A magnetic angle sensor reads a small disc magnet that turns with a motor's shaft. This part joins the two.

- Steel shaft end: 9.98 mm across, with a flat 0.5 mm deep along its last 6.5 mm.
- Magnet: 8 mm across, 2.5 mm thick, magnetised across its diameter, glued in. Steel close behind it would weaken its field.
- The sensor board lies 7.2 mm beyond the shaft's end; the magnet's face must stop 2.2 mm short of it.
- A fixed bracket ends 8 mm before the shaft's end and must not be touched. Around the hub there is a clear space 28 mm across.
- The angle must not slip at up to 5,000 rpm, and the part must come off for service.
- About 100 °C; 20,000 a year.

The magnet's face has to lie 5 mm beyond the shaft's end, and it is 2.5 mm thick, so 2.5 mm remains behind it. I fill that with aluminium, which does not divert the field. The part is round, so it is turned from 6061 bar, then cross-drilled and tapped in a jig.

A 10 mm bore, 7 mm deep, bottoms on the shaft's end and so sets the sensing gap without adjustment. It also leaves 1 mm to the fixed bracket. The magnet's pocket is 8.1 mm across and 2 mm deep, so the magnet stands 0.5 mm proud. A 4 mm hole joins bore and pocket and lets air out as the hub is pushed on.

An M3 set screw, 3.5 mm from the open end, bears on the shaft's flat. The 18 mm outside gives it 4 mm of thread, enough to hold a short screw below the surface.

The part in build123d (millimetres):

```python
"""Encoder hub. z = 0 is its open end, and z runs toward the magnet; the shaft's end lies at z = 7."""

from build123d import *

CAST_FILLET = 0.7
LEAD_IN = 0.3
HUB_D = 18
HUB_L = 11.5
HUB_BORE = 10
HUB_BORE_L = 7
HUB_VENT = 4
HUB_POCKET = 8.1
HUB_POCKET_L = 2


def section(*points, rounded=()):
    """Half a section through the z axis, from (radius, z) corners, to revolve; corners listed as rounded get a fillet (this part has none)."""
    with BuildSketch() as half:
        with BuildLine():
            Polyline(*points, close=True)
        make_face()
        if rounded:
            fillet([v for v in half.vertices() if any((Vector(v) - Vector(p)).length < 0.01 for p in rounded)], CAST_FILLET)
    return Plane.XZ * half.sketch


r, bore, pocket, c = HUB_D / 2, HUB_BORE / 2, HUB_POCKET / 2, LEAD_IN
with BuildPart() as hub:
    revolve(section((bore + c, 0), (r - c, 0), (r, c), (r, HUB_L - c), (r - c, HUB_L), (pocket, HUB_L), (pocket, HUB_L - HUB_POCKET_L),
                    (HUB_VENT / 2, HUB_L - HUB_POCKET_L), (HUB_VENT / 2, HUB_BORE_L), (bore, HUB_BORE_L), (bore, c)), Axis.Z)
    with BuildSketch(Plane.YZ):
        with Locations((0, HUB_BORE_L / 2)):
            Circle(3 / 2)
    extrude(amount=HUB_D, mode=Mode.SUBTRACT)

result = hub.part
```
